- This is the half of a fixed disc-brake caliper that bolts to the car and takes in the fluid.
- Positions run from the joint face (z = 0), midway between its two pistons, with the axle at y = -111.5.
- Car's bracket: two 3/8 in bolts at (±66.675, -28), seat at z = 26.5 facing this half. Each carries about 6 kN in braking.
- Pistons: 34.93 mm at x = ±24, backs at z = 53.5 when home.
- Rotor: 279.4 × 20.6 mm, centred on z = 0; keep 1.5 mm clear.
- Pad: 97.4 mm wide, between 0.5 mm clips; 5 mm pins at (±40.5, 27.5).
- Outboard half: four M8 × 70 bolts from this side at (±57.5, 26) and (±77, 16), threads from 9 mm beyond the joint. Fluid crosses at (-71, 24.5) through a 7 × 1.5 O-ring.
- Inlet: M10 × 1 adapter, 12 mm of thread, 1 mm copper ring.
- Bleed screws: M7 × 1, both ends.
- 70 bar, proof 120; 1,200 a year.

All the braking force leaves the caliper through this half, so the ears grow out of the flank at its full 15.5 mm. Their seat is the same milled plane as the pad window's wall. At 6 kN a bolt bears with 6,000 / (9.5 × 15.5) = 41 MPa. R20 blends lead the ears into the flank, and R3 runs round the bridges' roots, the most stressed place.

The material is 6061-T6, milled from bar; dies for a forging would not pay at 1,200 a year.

The inlet enters between the bores and breaks into the window that joins them, so both pistons are fed at once. A 6 mm boss lifts its thread, which ends level with the bores' floors.

The O-ring lies in a seat 10.1 mm across and 1.15 mm deep, which squeezes its cord by 23%. The bolt holes are plain, 8.5 mm, and spot faces give the pins' clips a flat seat.

CAD program (build123d, mm):

```python
"""Inboard half."""

from math import cos, radians, sin, tan
from build123d import *

ROTOR_R = 139.7
FACE_Z = 10.3  # half the ring's thickness
AXLE_Y, TOP_Y, WINDOW_X, CLIP_R = -111.5, 37, 49.5, 2
WINDOW_Z, FLANK_Z, HOUSING_Z = 26.5, 42, 60  # depths along the axle
OUTLINE = [(0, 29, 40), (28, TOP_Y, 40), (61.5, TOP_Y, 25), (94, 19.5, 9.5), (45.5, -29.5, 12), (20, -29.5, 40), (0, -25, 70)]  # x, y, radius
LOBE_R, WAIST_R, WING_X, WING_H, WING_TAPER, WING_R, WING_BLEND = 27.5, 60, 61, 18, 15, 4, 12
FLANK_EDGE, HOUSING_EDGE, HOUSING_FOOT, SEAM = 1.5, 2, 3, 0.5
HEEL_Y, UNDERCUT = -10, 20  # the bridge's underside rises from its rounded heel, and the clip hooks behind it
ROOT_R = 3  # the braking force goes round this fillet, from the bridge into the mounting ear
THROAT_R, THROAT_Z, THROAT_FILLET = ROTOR_R + 2, FACE_Z + 3.2, 5  # the spreading load goes round this fillet
NOTCH_AT, NOTCH_D, NOTCH_W = (59.5, 40.3), 10, 9
PISTON_X, BORE_D, BORE_Z, BORE_EDGE = 24, 35, 53.5, 0.5
DUST_GROOVE, SEAL_GROOVE, ROLLBACK = (38.6, 28, 2), (40.3, 32, 4), 0.6  # diameter, z, width
PIN_AT = (40.5, 27.5)
PIN_HOLE = 5.2
PIN_SEAT_D = 10
BOLTS_AT = [(57.5, 26), (77, 16)]  # on the throat's side of the joint face, where the pistons would prise it open
BOLT_HOLE = 8.5
CROSS_FROM, CROSS_TO, CROSS_D = (71, 24.5), (41, 4.5, 52), 4.5  # crossover drilling, in one bridge only, so that bleeding flushes it
MOUTH_D = 6  # its mouth is a ball-milled cup in the O-ring's face, in which the slanted drill starts square
RING_SEAT_D = 10.1
RING_SEAT_Z = 1.15
GALLERY_Z, GALLERY_D = BORE_Z - 2, 3.5  # from each bleed port into its bore
LINK_X, LINK_Z, LINK_D, LINK_W = 10.5, BORE_Z - 3, 22, 4  # a keyseat cut from each bore; they meet in the web and join the bores
PORT_D, PORT_PITCH, PORT_THREAD, PORT_DEPTH = 7, 1, 11.5, 14.5  # M7 x 1 bleed port
INLET_D = 10
INLET_PITCH = 1
INLET_THREAD = 12.5
INLET_DEPTH = 15.5
BOSS_D = 20
BOSS_Z = HOUSING_Z + 6
EAR_CENTRES, EAR_Y, EAR_R, EAR_BLEND, EAR_HOLE = 133.35, -28, 12, 20, 10  # 5.25 in mount for 3/8 in bolts
DRILL_POINT = 118
CLIP_Z = 17.8


def polar(radius, angle):
    return radius * cos(radians(angle)), radius * sin(radians(angle))


def both(*points):
    """The points and their twins at the caliper's other end."""
    return [(side * x, y) for side in (1, -1) for x, y in points]


def nearest(shapes, point):
    return min(shapes, key=lambda shape: (shape.center() - Vector(point)).length)


def turned(profile):
    """Revolves a closed (radius, z) profile about Z."""
    with BuildPart() as body:
        with BuildSketch(Plane.XZ):
            Polygon(*profile, align=None)
        revolve(axis=Axis.Z)
    return body.part


def drilling(d, depth, thread_d=0, thread_depth=0):
    """A blind hole along +Z with the drill's point, and its thread."""
    mouth = [(thread_d / 2, 0), (thread_d / 2, thread_depth), (d / 2, thread_depth)] if thread_d else [(d / 2, 0)]
    return turned([(0, 0), *mouth, (d / 2, depth), (0, depth + d / 2 / tan(radians(DRILL_POINT / 2)))])


def flank_outline(ears=False):
    corners = OUTLINE[::-1] + [(-x, y, r) for x, y, r in OUTLINE[1:-1]]
    with BuildSketch() as outline:
        Polygon(*[corner[:2] for corner in corners], align=None)
        for x, y, r in corners:
            fillet(nearest(outline.vertices(), (x, y)), r)
        if ears:
            for side in (1, -1):
                SlotCenterPoint((side * (EAR_CENTRES / 2 - EAR_R), EAR_Y + EAR_R), (side * EAR_CENTRES / 2, EAR_Y), 2 * EAR_R)
            offset(amount=EAR_BLEND)
            offset(amount=-EAR_BLEND)
    return outline.sketch


def bridge_outline():
    flank = flank_outline()
    with BuildSketch() as outline:
        add(flank)
        with Locations((WINDOW_X, HEEL_Y - CLIP_R * tan(radians(45 + UNDERCUT / 2)))):
            Polygon((0, 0), polar(100, UNDERCUT), (0, 100), align=None, mode=Mode.INTERSECT)
        fillet(outline.vertices().group_by(Axis.X)[0], CLIP_R)
    return outline.sketch


def housing_outline():
    root = WING_H / 2 + (WING_X - PISTON_X) * tan(radians(WING_TAPER))
    with BuildSketch() as outline:
        with Locations(both((PISTON_X, 0))):
            Circle(LOBE_R)
        fillet(outline.vertices().filter_by_position(Axis.X, -1, 1), WAIST_R)
        for side in (1, -1):
            Polygon(*[(side * x, side * y) for x, y in [(PISTON_X, -root), (WING_X, -WING_H / 2), (WING_X, WING_H / 2), (PISTON_X, root)]], align=None)
        fillet([v for v in outline.vertices() if PISTON_X + 10 < abs(v.X) < WING_X - 1], WING_BLEND)
        fillet([v for v in outline.vertices() if abs(v.X) > WING_X - 1], WING_R)
    return outline.sketch


def make_housing(flank):
    """The raised piston housing, its foot blended out as far as the flank's rounded edge."""
    outline = housing_outline()
    with BuildPart() as housing:
        with Locations((0, 0, FLANK_Z)):
            Box(200, 100, 2, align=(Align.CENTER, Align.CENTER, Align.MAX))
        with BuildSketch(Plane.XY.offset(FLANK_Z)):
            add(outline)
        extrude(amount=HOUSING_Z - FLANK_Z)
        fillet(housing.faces().filter_by(Plane.XY).sort_by(Axis.Z)[1].inner_wires()[0].edges(), HOUSING_FOOT)
        fillet(housing.edges().group_by(Axis.Z)[-1], HOUSING_EDGE)
        with BuildSketch():
            add(flank)
            offset(amount=-FLANK_EDGE)
        extrude(amount=HOUSING_Z + 1, mode=Mode.INTERSECT)
    return housing.part


def make_bore():
    """A piston bore with its two grooves; the chamfer lets the pressure seal lean toward the pad."""
    r, (dust_d, dust_z, dust_w), (seal_d, seal_z, seal_w) = BORE_D / 2, DUST_GROOVE, SEAL_GROOVE
    return turned([(0, WINDOW_Z), (r + BORE_EDGE, WINDOW_Z), (r, WINDOW_Z + BORE_EDGE),
                   (r, dust_z), (dust_d / 2, dust_z), (dust_d / 2, dust_z + dust_w), (r, dust_z + dust_w),
                   (r, seal_z - ROLLBACK), (r + ROLLBACK, seal_z), (seal_d / 2, seal_z), (seal_d / 2, seal_z + seal_w),
                   (r, seal_z + seal_w), (r, BORE_Z), (0, BORE_Z)])


def make_bridge(flank):
    """One bridge, its root blended out as far as the flank's edge."""
    outline = bridge_outline()
    with BuildPart() as bridge:
        with Locations((0, 0, WINDOW_Z)):
            Box(200, 100, 2, align=(Align.CENTER, Align.CENTER, Align.MIN))
        with BuildSketch():
            add(outline)
        extrude(amount=WINDOW_Z)
        fillet(bridge.faces().filter_by(Plane.XY).sort_by(Axis.Z)[1].inner_wires()[0].edges(), ROOT_R)
        with BuildSketch():
            add(flank)
        extrude(amount=WINDOW_Z, mode=Mode.INTERSECT)
        chamfer(bridge.edges().group_by(Axis.Z)[0], SEAM)
        with BuildSketch(Plane.XZ.offset(-AXLE_Y)) as throat:  # room for the rotor's rim
            Rectangle(THROAT_R, THROAT_Z, align=Align.MIN)
            fillet(nearest(throat.vertices(), (THROAT_R, THROAT_Z)), THROAT_FILLET)
        revolve(axis=Axis((0, AXLE_Y, 0), (0, 0, 1)), mode=Mode.SUBTRACT)
        with Locations((*NOTCH_AT, CLIP_Z)):  # for the clip's hook
            Cylinder(NOTCH_D / 2, NOTCH_W, mode=Mode.SUBTRACT)
    return bridge.part


def crossover(inboard):
    """Start and run of the drilling from the joint face to the room behind the nearer piston; the halves are each other's mirror."""
    mouth = (*CROSS_FROM, RING_SEAT_Z if inboard else 0)
    start, end = [Vector(-x if inboard else x, y, z) for x, y, z in (mouth, CROSS_TO)]
    return start, end - start


def make_half(inboard):
    """What both caliper halves have in common."""
    flank, (start, run) = flank_outline(ears=inboard), crossover(inboard)
    housing, bridge, bore = make_housing(flank), make_bridge(flank), make_bore()
    port = [drilling(PORT_D - PORT_PITCH, PORT_DEPTH, PORT_D, PORT_THREAD), drilling(GALLERY_D, WING_X - PISTON_X)]
    passages = [Pos(start) * Sphere(MOUTH_D / 2), Plane(start, z_dir=run) * drilling(CROSS_D, run.length)]
    with BuildPart() as half:
        with BuildSketch(Plane.XY.offset(WINDOW_Z)):
            add(flank)
        extrude(amount=FLANK_Z - WINDOW_Z)
        fillet(half.edges().group_by(Axis.Z)[-1], FLANK_EDGE)
        add([housing, bridge])
        mirror(bridge, about=Plane.YZ)
        with Locations(both((PISTON_X, 0))):
            add(bore, mode=Mode.SUBTRACT)
        with Locations([Plane((side * WING_X, 0, GALLERY_Z), z_dir=(-side, 0, 0)) for side in (1, -1)]):
            add(port, mode=Mode.SUBTRACT)
        with Locations((0, 0, LINK_Z)), Locations(both((LINK_X, 0))):
            Cylinder(LINK_D / 2, LINK_W, mode=Mode.SUBTRACT)
        add(passages, mode=Mode.SUBTRACT)
        with Locations(both(PIN_AT)):
            Hole(PIN_HOLE / 2)
    return half.part


blank, inlet = make_half(inboard=True), drilling(INLET_D - INLET_PITCH, INLET_DEPTH, INLET_D, INLET_THREAD)
with BuildPart() as half:
    add(blank)
    with BuildSketch(Plane.XY.offset(HOUSING_Z)):
        Circle(BOSS_D / 2)
    extrude(amount=BOSS_Z - HOUSING_Z)
    fillet(half.faces().filter_by(Plane.XY).sort_by(Axis.Z)[-2].inner_wires()[0].edges(), HOUSING_FOOT)
    with Locations(both(*BOLTS_AT)):
        Hole(BOLT_HOLE / 2)
    with Locations(both((EAR_CENTRES / 2, EAR_Y))):
        Hole(EAR_HOLE / 2)
    with Locations((-CROSS_FROM[0], CROSS_FROM[1])):
        Hole(RING_SEAT_D / 2, RING_SEAT_Z)
    with BuildSketch(Plane.XY.offset(FLANK_Z)), Locations(both(PIN_AT)):  # spot faces for the E-clips
        Circle(PIN_SEAT_D / 2)
    extrude(amount=HOUSING_Z, mode=Mode.SUBTRACT)
    with Locations(Plane((0, 0, BOSS_Z), z_dir=(0, 0, -1))):
        add(inlet, mode=Mode.SUBTRACT)

result = half.part
```
